A 20 mm carbon tube hangs under each wing of a drone, with a lift motor at either end. It lies in two half-round seats and must be held up into them from below. We make 240 of these holders a year.

Datum is the tube's axis. The block above has its flat underside 0.4 mm over the axis and is 18 mm long along the tube. It has two M3 threads, 14 mm to each side of the axis and 10.5 mm deep, opening downward. At one of the positions a landing leg passes 18 mm outboard of the axis, so nothing may reach further.

The worst load comes when the front motor pulls up with its full 52 N and the rear one gives nothing. The front motor is 484 mm ahead of the front seat, and the seats are 182 mm apart, so the tube levers down on the rear holder with 52 x 484 / 182 = 138 N. The tube must neither turn nor slip, and its thin wall must not be nicked. The holder comes off in the field.

Half of the 138 N goes to each side, 69 N per screw. The holder's thinnest wall is about 2.5 mm, where the round part meets the ears. With the screw some 6 mm away in plan, that section sees about 430 N mm on 18 x 2.5² / 6 = 19 mm³, or 23 MPa. Aluminium 6061-T6 yields at about 240 MPa, ten times that. But as the holder's faces never meet the block, the screws' clamping force bends the same section. An M3 screw at its usual 1.2 N m pulls with about 2000 N, which would mean some 660 MPa and bent ears. So the screws are tightened to 0.3 N m with a torque driver, in the field too. That gives about 500 N each, seven times the 69 N, and some 165 MPa, or 190 MPa with the 69 N on top. Screws as light as that can shake loose beside the motors, so each gets a drop of medium-strength threadlocker on its thread, renewed whenever the holder has been off. Nor does the tube rely on their grip alone: a 3 mm pin in one of the two blocks stands in a hole in its wall, and keeps it from turning and slipping.

I mill it from flat bar as one profile, 18 mm long to match the seat. The inside corners have a radius of 3.5 mm, so an ordinary cutter goes round them. Anodising protects it beside carbon.

The bore is 20 mm, and the top faces stop 0.4 mm short of the axis. With the block's own 0.4 mm that leaves a gap of 0.8 mm, so the screws grip the tube before the faces meet. The ears are 35.6 mm wide overall. Their 3.4 mm holes leave 2.1 mm of metal towards the outside and 2.3 mm towards the bore, or 2 mm at its broken edge. The wall under the tube is 3 mm.

Sharp edges on the bore would nick the tube where it levers on them, so all of them are broken by 0.3 mm, before anodising. And at 36 mm the ears would have no clearance to the leg, so that a holder milled slightly wide would jam: 35.6 mm gives 0.2 mm on each side.

CAD program (build123d, mm):

```python
"""Boom cap."""

from functools import cache
from build123d import *

M3_CLEAR = 3.4
BOOM_D = 20
CLAMP_WIDTH = 36
CLAMP_LENGTH = 18
CLAMP_SPLIT = 0.4
CLAMP_SCREW_X = 14
CAP_WALL, CAP_EAR, INSIDE_RADIUS = 3, 8, 3.5
LEG_PLAY, EDGE_BREAK = 0.2, 0.3  # between an ear and the landing leg; on all edges of the bore


def rod(a, b, d, d_end=None):
    a, b = Vector(a), Vector(b)
    plane = Plane(a, z_dir=b - a)
    return Solid.make_cone(d / 2, d_end / 2, (b - a).length, plane) if d_end else Solid.make_cylinder(d / 2, (b - a).length, plane)


def post(x, y, z0, z1, d):
    return rod((x, y, z0), (x, y, z1), d)


def outline(corners, grow=0.0):
    """A polygon of (x, y, radius), grown by so much all round."""
    with BuildSketch() as sketch:
        with BuildLine():
            Polyline(*[c[:2] for c in corners], close=True)
        make_face()
        for x, y, radius in corners:
            if radius:
                fillet(sketch.vertices().sort_by_distance((x, y, 0))[0], radius)
        if grow:
            offset(amount=grow)
    return sketch.face()


def disc(x, y, d):
    return Pos(x, y) * Face(Wire.make_circle(d / 2))


SIDES = (1, -1)


def cap_profile():
    half, low, lip = CLAMP_WIDTH / 2 - LEG_PLAY, -BOOM_D / 2 - CAP_WALL, BOOM_D / 2 + EDGE_BREAK
    right = [(lip - 2, -CLAMP_SPLIT - 2, 0), (lip, -CLAMP_SPLIT, 0), (half, -CLAMP_SPLIT, 0), (half, -CAP_EAR, 1), (9.2, -CAP_EAR, INSIDE_RADIUS), (6, low, 5)]
    return (outline(right + [(-x, z, r) for x, z, r in right[::-1]]) - disc(0, 0, BOOM_D)).face()


@cache
def make_boom_cap():
    with BuildPart() as part:
        with BuildSketch(Plane.XZ):
            add(cap_profile())
        extrude(amount=CLAMP_LENGTH / 2, both=True)
        end, mouth = CLAMP_LENGTH / 2, BOOM_D + 2 * EDGE_BREAK
        add([rod((0, s * (end - 1), 0), (0, s * (end + 1), 0), mouth - 2, mouth + 2) for s in SIDES], mode=Mode.SUBTRACT)  # sharp ends would nick the tube
        add([post(s * CLAMP_SCREW_X, 0, -20, 0, M3_CLEAR) for s in SIDES], mode=Mode.SUBTRACT)
    return part.part


result = make_boom_cap()
```
